In a welding robot's waist drive, this gear takes torque from a servo motor to three 54-tooth gears of module 1 and 20 degree pressure angle, whose centres lie 36 mm from the motor's axis and whose 10 mm wide teeth run from 57 to 67 mm beyond the motor's flange. The motor's shaft is 19 mm in diameter and 35 mm long, with a 6 mm key that ends 30 mm out and stands 12 mm from the axis, and an M6 thread in its end; its centring boss stands 2.5 mm proud, and a lip seal for a 32 mm track sits 5 to 12 mm from the flange to keep grease out of the motor. Torque is 2.4 N m, 7.2 at peak, at up to 4,200 rpm, and 400 are needed a year.

A centre distance of 36 mm at module 1 leaves 18 teeth. They are 11 mm wide, half a millimetre over the mating gears at each side. At peak each of three meshes carries 7.2 / 0.009 / 3 = 267 N.

The piece is turned from 16MnCr5, hobbed and case hardened, with bore and seal track ground. A 32 mm hub fits over the shaft and serves as the seal's track. It starts 3.5 mm from the flange, clear of the motor's boss.

Between hub and teeth the neck is 15.3 mm, just under the tooth roots, so the hob can run out. With its 6.6 mm screw hole it sees only 11 MPa in torsion at peak.

An M6 screw through the centre draws the step in the bore against the shaft's end. Under its head goes a bonded sealing washer, 6.7 x 10 x 1 mm; without it grease could creep through the screw hole and the keyway, past the lip seal and into the motor. The keyway opens into a 26 mm relief, which gives its cutter room for chips.

CAD program (FreeCAD, mm):

```python
"""Waist pinion."""

import math
import FreeCAD as App
import Part
from FreeCAD import Vector

LEAD = 0.5
CLEAR = {3: 3.4, 4: 4.5, 5: 5.5, 6: 6.6, 8: 9, 10: 11}
BACKLASH = 0.06  # of the module, off each tooth

MODULE, SUN_TEETH = 1, 18  # J1, 121:1
HUB_D = 32
HUB_LEAD = 1
KEY_WIDTH = 6
SHAFT_D, SHAFT = 19, 35
WAIST_Z = 180  # output face of the J1 reducer
WELL_Z = 224
ADAPTER_T = 10


def polar(r, angle, z):
    a = math.radians(angle)
    return Vector(r * math.cos(a), r * math.sin(a), z)


def flank(module, teeth, backlash=BACKLASH):
    """Radius and half the tooth's angle at the root, the base, the middle and the tip of a 20 degree involute."""
    pitch, pressure = module * teeth / 2, math.radians(20)
    base, root, tip = pitch * math.cos(pressure), pitch - 1.25 * module, pitch + module

    def half(r):
        roll = math.acos(min(base / r, 1))
        return math.degrees((math.pi / 2 - backlash) / teeth + math.tan(pressure) - pressure - math.tan(roll) + roll)

    start = max(base, root + 0.2 * module)
    return [(r, half(r)) for r in (root, start, (start + tip) / 2, tip)]


def spur_teeth(module, teeth, z0, z1, backlash=BACKLASH):
    """The tooth gaps of a spur gear, as cutters; one tooth stands on +x."""
    step, side = 360 / teeth, flank(module, teeth, backlash)
    left = [polar(r, a, z0) for r, a in side]
    right = [polar(r, step - a, z0) for r, a in side]
    tip, angle = side[-1]
    beyond = [polar(tip + module, a, z0) for a in (angle, step - angle)]
    edges = Part.makePolygon([left[1], left[0], right[0], right[1]]).Edges
    edges.append(Part.Arc(*right[1:]).toShape())
    edges += Part.makePolygon([right[3], beyond[1], beyond[0], left[3]]).Edges
    edges.append(Part.Arc(left[3], left[2], left[1]).toShape())
    cutter = Part.Face(Part.Wire(edges)).extrude(Vector(0, 0, z1 - z0))
    return [cutter.rotated(Vector(0, 0, 0), Vector(0, 0, 1), k * step) for k in range(teeth)]


def tip_d(module, teeth):
    return round(module * (teeth + 2) - 0.04, 2)


WAIST_MOTOR_FACE = WELL_Z + ADAPTER_T
PINION_WIDTH, PINION_START, HUB_END, KEYWAY_END, KEYWAY_TO = 11, 3.5, 39.5, 30, 12.3
WAIST_REACH = WAIST_MOTOR_FACE - WAIST_Z + 2.5 + PINION_WIDTH

reach = WAIST_REACH
hub_r = HUB_D / 2
tip_r = tip_d(MODULE, SUN_TEETH) / 2
neck_r = MODULE * (SUN_TEETH - 2.7) / 2
bore_r = SHAFT_D / 2
screw_r = CLEAR[6] / 2
room_r = 26 / 2  # chip room

# half section (r, z)
profile = [
    (hub_r - HUB_LEAD, PINION_START),
    (hub_r, PINION_START + HUB_LEAD),
    (hub_r, HUB_END - HUB_LEAD),
    (hub_r - HUB_LEAD, HUB_END),
    (neck_r, HUB_END),
    (neck_r, reach - PINION_WIDTH),
    (tip_r, reach - PINION_WIDTH),
    (tip_r, reach - LEAD),
    (tip_r - LEAD, reach),
    (screw_r, reach),
    (screw_r, SHAFT),
    (room_r, SHAFT),
    (room_r, KEYWAY_END),
    (bore_r, KEYWAY_END),
    (bore_r, PINION_START + LEAD),
    (bore_r + LEAD, PINION_START),
]
points = [Vector(0, r, z) for r, z in profile]
pinion = Part.Face(Part.makePolygon(points + points[:1])).revolve(Vector(0, 0, 0), Vector(0, 0, 1), 360)

keyway = Part.makeBox(KEYWAY_TO, KEY_WIDTH, KEYWAY_END, Vector(0, -KEY_WIDTH / 2, 0))
pinion = pinion.cut(keyway)
pinion = pinion.cut(spur_teeth(MODULE, SUN_TEETH, reach - PINION_WIDTH, reach))

result = pinion.removeSplitter()
Part.show(result)
```
